- Finishes the upper end of a square column tube through which a smaller tube slides, and gives that tube's end stops something to meet.
- Datum: the common axis, at the outer tube's top.
- Outer tube: 140 mm square, 6 mm wall, inside corners of 4 mm radius, extruded and so not exact.
- Sliding tube: 100 mm square with 8 mm corners. On its left and right faces a 12 mm wide rail runs up the middle, 7 mm proud.
- On its front and back faces, rubber pads 40 mm wide, lying 1 to 10 mm off the face, come up against this part.
- The worst knock is 26 kg at 0.15 m/s, about 0.3 J.
- The sliding tube must never touch it.
- 10 a year, in view of the camera crew.

The rim is a square ring, milled from 6061 plate, 16 mm high and painted black.

Outside it measures 127.7 mm, 0.3 mm less than the tube's nominal room, and is machined to suit the tube as measured. Its corners have a 5 mm radius, so they clear the tube's 4 mm corners, and a 1 mm chamfer leads it in.

The opening is 101.5 mm square, 0.75 mm clear of the sliding tube on every side. Two notches, 17 mm wide and reaching 8 mm from the tube's face, let the rails pass with 1 mm over them.

That leaves a ring 13.1 mm wide, so the pads land on it with their whole 9 mm depth. Beside the rails 5.85 mm remains.

Eight M4 threads, two to a side at 40 mm from the middle, take screws through the tube's wall. There they miss the notches.

CAD program (build123d, mm):

```python
"""Middle rim; z = 0 is its underside, 16 mm below the outer tube's top."""

import math
from functools import cache
from build123d import *

PITCH = {3: 0.5, 4: 0.7, 5: 0.8, 6: 1, 8: 1.25}
SLIP = 0.3  # play of a plug that is milled to suit the measured bore of its extruded tube
PLUG_LEAD_IN = 1
MIDDLE_W = 140
MIDDLE_CORNER = 10
INNER_W = 100
INNER_CORNER = 8
TUBE_WALL = 6
RIM_H = 16
RIM_PLAY = 0.75
RIM_NOTCH = (17, 8, 3.5)
HERE = [Location()]
DOWN = (Align.CENTER, Align.CENTER, Align.MAX)
FRONT, RIGHT, BACK, LEFT = 0, 90, 180, 270


def nest(*patterns):
    """Every frame of each pattern inside every frame of the one before."""
    frames = HERE
    for pattern in patterns:
        frames = [a * b for a in frames for b in (pattern if isinstance(pattern, list) else [pattern])]
    return frames


def grid(xs, ys, z=0):
    return [Pos(x, y, z) for y in ys for x in xs]


def both(size):
    return (-size, size)


def polar(angle, r, z=0):
    return Rot(0, 0, angle) * Pos(r, 0, z)


def deeper(pattern, depth):
    return nest(pattern, Pos(0, 0, -depth))


def outward(angle, r, z):
    """An upright face at radius r that looks away from the axis; its y is up."""
    return polar(angle, r, z) * Location(Plane((0, 0, 0), x_dir=(0, 1, 0), z_dir=(1, 0, 0)))


def walls(width, across, heights, sides=(FRONT, RIGHT, BACK, LEFT)):
    """Frames on the outside of a square section."""
    return nest([outward(side - 90, width / 2, 0) for side in sides], grid(across, heights))


MIDDLE_RIM_HOLES = walls(MIDDLE_W, both(40), [RIM_H / 2])


def drill(pattern, d, depth):
    with Locations(*pattern):
        Cylinder(d / 2, depth, align=DOWN, mode=Mode.SUBTRACT)


def drill_blind(pattern, d, depth):
    """A hole that ends in the point of a 118 degree drill."""
    drill(pattern, d, depth)
    with Locations(*deeper(pattern, depth)):
        Cone(0, d / 2, d / 2 * math.tan(math.radians(31)), align=DOWN, mode=Mode.SUBTRACT)


def tap(pattern, m, depth):
    """A blind thread, drilled three pitches deeper."""
    drill(pattern, m, depth)
    drill_blind(pattern, m - PITCH[m], depth + 3 * PITCH[m])


def slab(w, h, r, z0, z1, at=Location(), mode=Mode.ADD):
    """A rounded rectangle, extruded along the z of a frame."""
    with BuildSketch(Plane(at * Pos(0, 0, z0))) as outline:
        RectangleRounded(w, h, r)
    extrude(outline.sketch, z1 - z0, mode=mode)


def tube_plug(part, width, corner, z0, z1):
    """What is pushed into the end of a tube, from z0 to its lead-in at z1."""
    side = width - 2 * TUBE_WALL - SLIP
    slab(side, side, corner - TUBE_WALL + 1, *sorted((z0, z1)))
    chamfer(part.faces().sort_by(Axis.Z)[-1 if z1 > z0 else 0].edges(), PLUG_LEAD_IN)


def rim_opening(width, corner, turned):
    """The way for the next tube and its two rails."""
    notch_w, notch_depth, notch_r = RIM_NOTCH
    slab(width + 2 * RIM_PLAY, width + 2 * RIM_PLAY, corner + RIM_PLAY, 0, RIM_H, mode=Mode.SUBTRACT)
    slab(notch_w, width + 2 * notch_depth, notch_r, 0, RIM_H, Rot(0, 0, turned), Mode.SUBTRACT)


def in_plug(pattern):
    return deeper(pattern, TUBE_WALL + SLIP / 2)


@cache
def make_middle_rim():
    with BuildPart() as rim:
        tube_plug(rim, MIDDLE_W, MIDDLE_CORNER, RIM_H, 0)
        rim_opening(INNER_W, INNER_CORNER, RIGHT)
        tap(in_plug(MIDDLE_RIM_HOLES), 4, 7.5)
    return rim.part


result = make_middle_rim()
```
